This sheet is one layer of the toothed inner half of a servo motor's stator. Ready-wound coils are pushed onto the teeth from outside; a yoke ring then closes the magnetic path. Datum: the shaft axis.

- Rotor: 28.0 mm diameter, ten poles, up to 6000 rpm; keep an air gap of 0.4 mm.
- Twelve teeth at 30°. The coil bobbins have a window 4.5 mm wide, and their inner flange starts at radius 15.05 mm.
- Yoke: flats 24.0 mm from the axis, each with a notch 4.4 mm wide at its mouth, narrowing at 45° to 3.0 mm over 0.7 mm. It is shrunk on hot and must grip every tooth.
- The stack is 40 mm high and carries 3.82 N m at peak, about 22 N at each tooth.
- Up to about 100 °C.
- 109 to a motor, 5.45 million a year.

Ten poles at 6000 rpm make a 500 Hz field, so the sheet is thin, 0.35 mm, in M270-35A, to limit eddy losses. At millions a year it is stamped: the bore first, then the outline. Varnish on the strip bonds the stack without welds, which would short the sheets.

The bore is 28.8 mm for the 0.4 mm gap. Teeth are 4.4 mm wide and slip into the bobbins with 0.05 mm a side. At the bore each widens to a 5.6 mm shoe that ends at radius 15 mm, just under the bobbin's flange.

Bridges 0.35 mm thick join the shoes, so the star is one piece and holds its bore while coils go on. They leak a little flux, hence no thicker than the sheet.

Each tooth ends in a 45° wedge whose shoulder stands at 24.01 mm, 0.01 mm proud of the yoke's flat, so the cooling yoke grips and centres it.

CAD program (CadQuery, mm):

```python
"""Star lamination."""

import cadquery as cq

SLOTS = 12
LAM_T = 0.35
STATOR_BORE, BRIDGE = 28.8, 0.35
TOOTH_W, SHOE_R, SHOE_W = 4.4, 15, 5.6
YOKE_FLAT = 24
TIP_H, TIP_TIGHT = 0.7, 0.01  # each tooth ends in a 45 degree wedge, which the yoke grips as it cools


def tooth(tight=0.0):
    """One tooth from the axis to its wedge-shaped tip."""
    side, shoulder = TOOTH_W / 2, YOKE_FLAT + tight
    return (
        cq.Workplane("XY")
        .polyline([
            (0, -side),
            (shoulder, -side),
            (shoulder + TIP_H, TIP_H - side),
            (shoulder + TIP_H, side - TIP_H),
            (shoulder, side),
            (0, side),
        ])
        .close()
        .extrude(LAM_T)
    )


def star(tight=TIP_TIGHT):
    """Twelve teeth, whose shoes hang together by thin bridges."""
    shoe = cq.Workplane("XY").box(SHOE_R, SHOE_W, LAM_T, centered=(False, True, False))
    arm = tooth(tight).union(shoe)
    # the flats of the polygon lie midway between the teeth
    body = (
        cq.Workplane("XY")
        .polygon(SLOTS, STATOR_BORE + 2 * BRIDGE, circumscribed=True)
        .extrude(LAM_T)
        .rotate((0, 0, 0), (0, 0, 1), 180 / SLOTS)
    )
    for i in range(SLOTS):
        body = body.union(arm.rotate((0, 0, 0), (0, 0, 1), i * 360 / SLOTS))
    return body.cut(cq.Workplane("XY").circle(STATOR_BORE / 2).extrude(LAM_T))


result = star()
```
